A tool roll 100 mm thick, 850 mm long and 10 kg in weight travels on a tracked carrier in a holder that opens forward, one per machine and 40 a year. Two bought pipe clamps for a 120 mm outside diameter, 26 mm wide and 800 mm apart, carry it level; measured forward from the rear clamp's centre, the bumper's front is at 1,119 mm and its top lies 62 mm below the holder's axis, so the roll must pass over it. The rear end is closed by a welded disc, and a 12 mm clevis pin, pushed in from the side, keeps the roll from sliding out on slopes and rough ground.

The clamps ask for 120 mm outside, and a standard 120 × 3 tube leaves a 114 mm bore, so a muddy roll still slides. Plain S235 tube needs only sawing, one slot and one cross-hole. Rolled sheet would add a long seam. At 8.7 kg the tube is heavier than a plastic pipe, but it doesn't creep under the clamps.

It is 1,010 mm long and starts 16 mm behind the rear clamp's centre, just enough for that clamp to grip fully. The mouth then lies 994 mm ahead, behind the bumper's front. The bore's underside is 57 mm below the axis, 5 mm above the bumper's top, so the roll slides out over it.

The pin's 12.5 mm holes are 36 mm from the mouth. From the closed end to the pin there are 968 mm, so an 850 mm roll fits with room for its straps. A slot 14 mm wide runs 95 mm back from the mouth along the top. The tube is powder coated after its floor is welded on.

The model, in CadQuery:

```python
"""Stowage tube. x runs forward from its rear end, 16 mm behind the rear clamp's centre; z points up, and the axis lies on y = z = 0.
STOW_FROM, STOW_TO and STOW_PIN_X are counted from a point on the machine 32 mm ahead of that clamp's centre."""

import cadquery as cq

STOW = (120, 3)
STOW_FROM = -48
STOW_TO = 962
STOW_SLOT, STOW_PIN_X, STOW_PIN_D = (95, 14), 926, 12

STOW_L = STOW_TO - STOW_FROM

tube = cq.Workplane("YZ").circle(STOW[0] / 2).circle(STOW[0] / 2 - STOW[1]).extrude(STOW_L)
slot = cq.Workplane("XY").center(STOW_L, 0).slot2D(2 * STOW_SLOT[0], STOW_SLOT[1]).extrude(STOW[0])
pin_hole = (
    cq.Workplane("XZ")
    .center(STOW_PIN_X - STOW_FROM, 0)
    .circle((STOW_PIN_D + 0.5) / 2)
    .extrude(STOW[0], both=True)
)

result = tube.cut(slot).cut(pin_hole)
```
